Between a wrist joint's painted aluminium housing and the link that it turns there is an 8 mm gap, all round. A rubber band, 76 outside and 69.4 inside, sits on the turning link and fills 6 mm of it. A lip on the band, 0.8 high, is squeezed against the link and presses the band toward the housing. I need the part that lets this band turn against the housing without wear or grease.

Take the housing's nose as zero. The nose is 76 across, with a mouth 73.4 wide and 2 deep. The turning disc under the band is 70.9 across and ends 6.5 in front of the nose. The joint swings 175° either way at up to 237°/s, in dust and splashed water. We build 2,400 such joints a year.

Rubber running on paint would drag and wear, so a hard, slippery ring goes between them. At 76 mm and 237°/s the surface speed is only 0.16 m/s, which acetal takes dry. The ring is turned from acetal tube and parted off, so it needs no mould.

Its section is an L. The flange is 2 mm thick and 76 across, and fills the rest of the gap flush with the housing. A collar 73.2 across reaches 1.8 into the mouth. It centres the ring with 0.1 mm of play on each side, stops short of the floor, and makes dust and water turn a corner.

The bore is 71.2. That passes over the 70.9 disc, so a worn ring can be drawn off once the joint is uncoupled. Nothing fastens it: band and nose hold it between them.

CAD program (build123d, mm):

```python
"""Small sliding ring."""

import math
from dataclasses import dataclass
from typing import NamedTuple
from build123d import *

EDGE = 0.3  # broken edge and lead-in
DRILL_POINT = 140
CAPTIVE_WASHER = {3: (6, 0.5), 4: (8, 0.8), 6: (11, 1.6)}  # ISO 10673, small: 160 to 230 MPa on the flanks of a keyhole


def polar(radius, angle):
    return radius * math.cos(math.radians(angle)), radius * math.sin(math.radians(angle))


def slope(angle):
    return math.tan(math.radians(angle))


class Screws(NamedTuple):
    """Screws spaced evenly on a circle."""

    count: int
    thread: float
    length: float
    circle: float
    start: float = 0

    @property
    def angles(self):
        return [self.start + 360 * k / self.count for k in range(self.count)]

    @property
    def spots(self):
        return [polar(self.circle / 2, angle) for angle in self.angles]


class Ring(NamedTuple):
    bore: float
    outside: float
    width: float


SWELL = 0.75  # the body stands this far proud of the nose
MOUTH_DEPTH = 2
COUPLING_START = 10
SEAL_WIDTH = 4
BEARING_LIP = 1
END_PLAY = 0.2
THREE_POSTS = (80, 180, 280)
SHIM = 0.5  # chosen from 0.1 to 0.9 by a depth gauge on the rear bearing, which sets the motor encoder's gap within 0.15
TOOTH_GAP = 2.5  # from the tips to the pin's axis
PIN_OVERTRAVEL = 0.5  # the armature seats before the pin's head does
SPRING_FITTED = 6
POST = 40
BOARD_THICKNESS = 1.6
BUSH_LENGTH = BOARD_THICKNESS  # one bush sits in the tube flange, its twin in the board
BUSH_BARB = 0.5
BARB_ROOM = 2


class BrakePin(NamedTuple):
    bush: Ring  # DIN 179
    length: float
    head: float
    hollow: float  # depth of the spring's hole in the shank
    spring: tuple  # outside, wire, active coils
    solenoid: tuple  # along the radius, across it

    floor = property(lambda p: PIN_OVERTRAVEL - p.length + p.hollow - SPRING_FITTED)  # under the spring
    span = property(lambda p: p.solenoid[1] + 7)


@dataclass(frozen=True)
class Core:
    """Shaft seats, brake, encoders and board."""

    name: str
    seal: Ring
    front_bearing: Ring
    rear_bearing: Ring
    tube_seal: Ring
    tail_bearing: Ring
    wave_spring: Ring  # as fitted
    wave_strip: tuple  # thickness, free height, newtons as fitted
    rotor_seat: float
    shaft_bore: float
    cam_seat: tuple  # depth of the cam's pocket for the shaft's end, and the web that its screws pass
    cam_screws: Screws
    tube: tuple  # outside, wall
    tube_flange: float
    tube_socket: float
    tube_screws: Screws
    bundle: float
    collar: float
    disc_seat: float
    spring_room: float
    circlip: tuple  # DIN 471: thickness, diameter of the groove, land
    circlip_room: float  # sunk into the rear plate
    magnet: float
    pole_pairs: int
    pin: BrakePin
    pin_radius: float
    reader_radius: float
    board_radius: float
    board_screw_radius: float

    hub_seat = property(lambda c: c.rear_bearing.bore)
    tube_hub = property(lambda c: 2 * c.tube[0] - 4)
    tube_bore = property(lambda c: c.tube[0] - 2 * c.tube[1])
    bush_seat = property(lambda c: c.tube_bore - BUSH_BARB)  # passes the CAN plug
    thermistor_radius = property(lambda c: c.board_radius - 8)
    tooth_tip = property(lambda c: c.pin_radius - TOOTH_GAP)


SMALL_CORE = Core("Small", seal=Ring(22, 28, SEAL_WIDTH), front_bearing=Ring(20, 27, 4), rear_bearing=Ring(15, 24, 5), tube_seal=Ring(8, 12, 3), tail_bearing=Ring(8, 12, 3.5),
                  wave_spring=Ring(20.2, 23.6, 1.5), wave_strip=(0.3, 2.4, 32), rotor_seat=18, shaft_bore=10, cam_seat=(3, 3), cam_screws=Screws(4, 2.5, 6, 17, 45),
                  tube=(8, 0.75), tube_flange=27, tube_socket=12, tube_screws=Screws(6, 2.5, 6, 19, 30), bundle=3.9,
                  collar=28, disc_seat=20, spring_room=0.55, circlip=(1.2, 19, 1.5), circlip_room=0, magnet=30, pole_pairs=32,
                  pin=BrakePin(Ring(5, 8, 12), length=13, head=9, hollow=0, spring=(4.6, 0.35, 5), solenoid=(10, 11)), pin_radius=29.5,
                  reader_radius=30, board_radius=34, board_screw_radius=30.5)


class Crown(NamedTuple):
    """A cap's raised top, and the shoulder that falls from it to the skirt."""

    radius: float
    height: float
    shift: float  # toward the side port
    notch: float  # width of a screw's seat
    shoulder: tuple  # three points of its arc: radius, and fall from the foot of the raised top
    shoulder_shift: float  # toward the side port, so that it falls furthest where the rim is lowest
    rounding: float
    skirt: float


@dataclass(frozen=True)
class Joint:
    name: str
    core: Core
    d: float  # nose and side port
    nose: float
    port: float
    rim: float  # height of the slanted rear rim at the port's side
    blend: float
    rib: float
    spigot: float
    recess: float
    keyhole_disc: float
    keyhole: float
    band: float
    ring: float  # width of the sliding ring
    coupling: Screws
    locating: tuple  # thread, length
    window: float
    post_thread: float
    post_radius: float
    post_angles: tuple
    cap_wall: float
    crown: Crown
    rear_bore: float
    gear_size: int
    ratio: int
    gear: float
    gear_screws: Screws
    roller: Ring  # inner ring of the crossed roller bearing
    roller_well: tuple  # how far that ring stands forward, and how deep the cup lies in it
    flange_screws: Screws
    flange_grip: float
    cup: tuple  # diameter, length, width of the teeth
    cam: tuple  # bore and width of the flexible bearing on it
    front_plate: float
    stator: Ring
    winding: float
    torque_constant: float  # N m for 1 A rms
    amps: float  # rms, at the rated torque
    rotor_sleeve: float
    rear_pilot: float
    rear_plate: float
    plate_screw: float
    disc_spring: tuple  # thickness, free height, newtons as fitted, where its force hardly changes with the height

    body = property(lambda j: j.d / 2 + SWELL)
    gap = property(lambda j: j.band + j.ring)
    output = property(lambda j: j.nose + j.gap)  # to the rim of the next port
    mouth = property(lambda j: j.spigot + 2.4)
    flange_face = property(lambda j: -j.output - j.recess)
    roller_front = property(lambda j: -j.nose + MOUTH_DEPTH)
    roller_face = property(lambda j: j.roller_front - j.roller_well[0])
    roller_neck = property(lambda j: j.roller.outside - 3)
    roller_back = property(lambda j: j.roller_front + j.roller.width)
    cup_foot = property(lambda j: j.roller_back - j.roller_well[1])
    gear_back = property(lambda j: j.cup_foot + j.cup[1])
    cup_end = property(lambda j: j.gear_back - 1)
    cam_face = property(lambda j: j.cup_end - j.core.cam_seat[0])
    cam_front = property(lambda j: j.cam_face - j.core.cam_seat[1])
    gear_seat = property(lambda j: j.gear_back + j.front_plate)
    front_bearing = property(lambda j: j.gear_back + SEAL_WIDTH + BEARING_LIP)
    hub_end = property(lambda j: j.front_bearing + j.core.front_bearing.width)
    stack_front = property(lambda j: j.hub_end + j.rotor_sleeve)
    stack_back = property(lambda j: j.stack_front + j.stator.width)
    rear_bearing = property(lambda j: j.stack_back + j.winding + 1)
    rear_seat = property(lambda j: j.rear_bearing + j.rear_pilot)
    pilot_bore = property(lambda j: j.stator.outside - 2)
    deck = property(lambda j: j.rear_seat + j.rear_plate)  # top of the rear plate
    tube_front = property(lambda j: j.flange_face + BUSH_LENGTH + BARB_ROOM)
    window_floor = property(lambda j: j.stator.outside / 2 + 3.5)
    leads_radius = property(lambda j: j.rear_bore / 2 - j.window / 4 - 1.5)
    cap_seat = property(lambda j: j.deck + POST + j.cap_wall)
    cap_top = property(lambda j: j.cap_seat + 1.4 * j.post_thread)
    bearing_top = property(lambda j: j.rear_bearing - END_PLAY + j.core.rear_bearing.width)
    bearing_lip = property(lambda j: j.bearing_top + j.core.wave_spring.width)
    hub_foot = property(lambda j: j.bearing_top + SHIM)
    coupling_reach = property(lambda j: j.coupling.length - j.keyhole_disc - CAPTIVE_WASHER[j.coupling.thread][1])
    pin_in_housing = property(lambda j: j.core.pin_radius > j.stator.outside / 2)


SMALL = Joint("Small", SMALL_CORE, d=76, nose=45.5, port=49, rim=41, blend=5, rib=2.5, spigot=71, recess=4.5, keyhole_disc=6, keyhole=7, band=6, ring=2,
              coupling=Screws(10, 3, 12, 61, COUPLING_START), locating=(2.5, 6), window=14, post_thread=3, post_radius=31, post_angles=THREE_POSTS, rear_bore=72,
              cap_wall=2, crown=Crown(radius=32, height=1, shift=1.5, notch=8, shoulder=((34, 0), (37.5, 3), (41, 13)), shoulder_shift=1.5, rounding=4, skirt=4.5),
              gear_size=17, ratio=100, gear=68, gear_screws=Screws(8, 3, 35, 62, 22.5), roller=Ring(24, 52, 10), roller_well=(6.5, 11.5),
              flange_screws=Screws(8, 4, 8, 39), flange_grip=3.5, cup=(43, 26.5, 6), cam=(30.3, 6), front_plate=4,
              stator=Ring(31, 50, 14), winding=4, torque_constant=0.115, amps=4, rotor_sleeve=1, rear_pilot=3, rear_plate=4.5, plate_screw=10, disc_spring=(0.35, 0.95, 72))


def half_section(outside, inside=(), edge=EDGE):
    """Section of a round piece from its steps (diameter, from, to), rising along z; steps that don't meet are joined by a cone. Square outer corners are broken."""
    corners = [(d / 2, z) for d, *ends in outside for z in ends]
    corners += [(d / 2, z) for d, *ends in inside for z in ends][::-1] or [(0, corners[-1][1]), (0, corners[0][1])]
    corners = [Vector(p) for p, q in zip(corners, corners[1:] + corners[:1]) if math.dist(p, q) > 1e-6]
    turns = [(b, b - a, c - b) for a, b, c in zip(corners[-1:] + corners, corners, corners[1:] + corners[:1])]
    sharp = [at for at, u, v in turns if at.X > 0 and u.cross(v).Z > 0 and abs(u.dot(v)) < 1e-6 and min(u.length, v.length) > 1.5 * edge]
    with BuildSketch(Plane.XZ) as section:
        Polygon(*corners, align=None)
        if edge and sharp:
            chamfer([v for v in section.vertices() if any((Vector(v) - at).length < 1e-6 for at in sharp)], edge)
    return section.sketch


def turned(outside, inside=(), edge=EDGE, holes=()):
    with BuildPart() as piece:
        revolve(half_section(outside, inside, edge), Axis.Z)
        drill(holes)
    return piece.part


def hole_section(h):
    rim = [(h.d / 2, 0)]
    if h.counterbore:
        rim = [(h.d / 2, -h.counterbore[1]), (h.counterbore[0] / 2, -h.counterbore[1]), (h.counterbore[0] / 2, 0)]
    if h.countersink:
        rim = [(h.d / 2, (h.d - h.countersink) / 2), (h.countersink / 2, 0)]
    floor = [(0, -h.depth)]
    if h.drill_depth > h.depth:
        floor = [(0, -h.drill_depth - h.drill / 2 / slope(DRILL_POINT / 2)), (h.drill / 2, -h.drill_depth), (h.drill / 2, -h.depth)]
    with BuildSketch(Plane.XZ) as section:
        Polygon(*floor, (h.d / 2, -h.depth), *rim, (0, 0), align=None)
    return section.sketch


def drill(holes):
    """Cuts the holes into the piece that is being built."""
    for h in holes:
        with BuildPart(mode=Mode.PRIVATE) as hole:
            revolve(hole_section(h), Axis.Z)
        with Locations(h.face), Locations(*h.spots):
            add(hole.part, mode=Mode.SUBTRACT)


j = SMALL

end = MOUTH_DEPTH - 0.2

result = turned([(j.d, -j.ring, 0), (j.mouth - 0.2, 0, end)], [(j.spigot + 0.2, -j.ring, end)], edge=0)
```
